Where a thin optical cable leaves its plug, a sideways pull would kink the glass. Design the piece that prevents this. Distances run back from the plug's shoulder, against which the piece sits.

- Seat on the plug: 3.9 mm in diameter and 3 mm long. It carries a bead 4.5 mm in diameter from 1.65 to 2.05 mm, with 0.45 mm ramps on both sides.
- To be covered without touching: a crimp 3.4 mm in diameter as far as 6.9 mm, a sleeved part of 3.2 mm as far as 9.7 mm, and a tube of 2.4 mm as far as 14.5 mm.
- Cable: 1.6 mm in diameter.
- A second plug lies alongside, 6.25 mm from axis to axis, with the same piece on it.
- Length: 30 mm at most.
- Sideways pull of 9.7 N, in any direction.
- Pushed on by hand and staying on; V-0; 0 to 60 °C.
- 800,000 a year.

A piece that stretches over a bead and bends with the cable wants a rubbery plastic that can be moulded quickly: TPE, in a V-0 grade.

The front is 5.6 in diameter, which leaves 0.65 mm between neighbours. From 11.5 mm back it tapers to 3.3 at 25.3 mm, so it grows softer toward the cable. Five rows of 0.7 mm slots, 2.9 apart, let it bend and close up as it does. They alternate between side notches and slots through top and bottom, so it gives in both planes. All are cut in one direction, so two mould halves can form them.

The mouth is 3.7, or 0.2 under the seat, with a groove for the bead. Going on, it stretches 4.5 / 3.7, about 22 %. The groove's ramped flanks also let the moulding strip off its core. Apart from that groove the bore only narrows toward the rear, down to 1.8 round the cable, so the core draws out at the front.

The model, in CadQuery:

```python
"""Boot. x runs back along the cable's axis, and the plug's shoulder, from which the brief measures, is at x = 20; z is up."""

import cadquery as cq

BOOT_X = 20
SEAT_D = 3.9
SEAT_END = 23
BEAD_X = 21.2
BEAD_LAND = 0.4
BEAD_RAMP = 0.45
BEAD_H = 0.3
BOOT_D, BOOT_TIP_D, TAPER_X, BOOT_END = 5.6, 3.3, 31.5, 45.3
BOOT_SLOT_X, BOOT_SLOT_PITCH, BOOT_SLOT_W, BOOT_SLOTS = 32.4, 2.9, 0.7, 5
BOOT_GRIP, CRIMP_ROOM, CRIMP_ROOM_END, TAPER_BORE, EXIT_BORE = 0.2, 3.65, 28, 2.9, 1.8


def ring(corners):
    """Half section about the fibre's axis, from (x, diameter) corners."""
    return cq.Workplane("XY").polyline([(x, d / 2) for x, d in corners]).close()


def bead(d):
    """Corners of the bead that keeps the boot on, over the diameter d. Both flanks are ramps, so that the boot strips off its core."""
    crest = BEAD_X + BEAD_RAMP
    return [(crest + BEAD_LAND + BEAD_RAMP, d), (crest + BEAD_LAND, d + 2 * BEAD_H), (crest, d + 2 * BEAD_H), (BEAD_X, d)]


def make_boot_bore():
    mouth = SEAT_D - BOOT_GRIP
    return ring([(BOOT_X, 0), (BOOT_END, 0), (BOOT_END, EXIT_BORE), (TAPER_X, TAPER_BORE), (CRIMP_ROOM_END, CRIMP_ROOM),
                 (SEAT_END, mouth), *bead(mouth), (BOOT_X, mouth)]).revolve(360, (0, 0, 0), (1, 0, 0))


boot = (
    ring([(BOOT_X, 0), (BOOT_END, 0), (BOOT_END, BOOT_TIP_D), (TAPER_X, BOOT_D), (BOOT_X, BOOT_D)])
    .revolve(360, (0, 0, 0), (1, 0, 0))
    .cut(make_boot_bore())
)
for i in range(BOOT_SLOTS):
    x = BOOT_SLOT_X + i * BOOT_SLOT_PITCH
    bore = TAPER_BORE + (EXIT_BORE - TAPER_BORE) * (x - TAPER_X) / (BOOT_END - TAPER_X)
    if i % 2:  # slot through top and bottom
        centres, length = [(x, 0)], bore + BOOT_SLOT_W / 2
    else:  # a notch from each side
        y = (bore - BOOT_SLOT_W + BOOT_D) / 2
        centres, length = [(x, -y), (x, y)], BOOT_D
    slots = cq.Workplane("XY").pushPoints(centres).slot2D(length, BOOT_SLOT_W, 90).extrude(BOOT_D, both=True)
    boot = boot.cut(slots)

result = boot
```
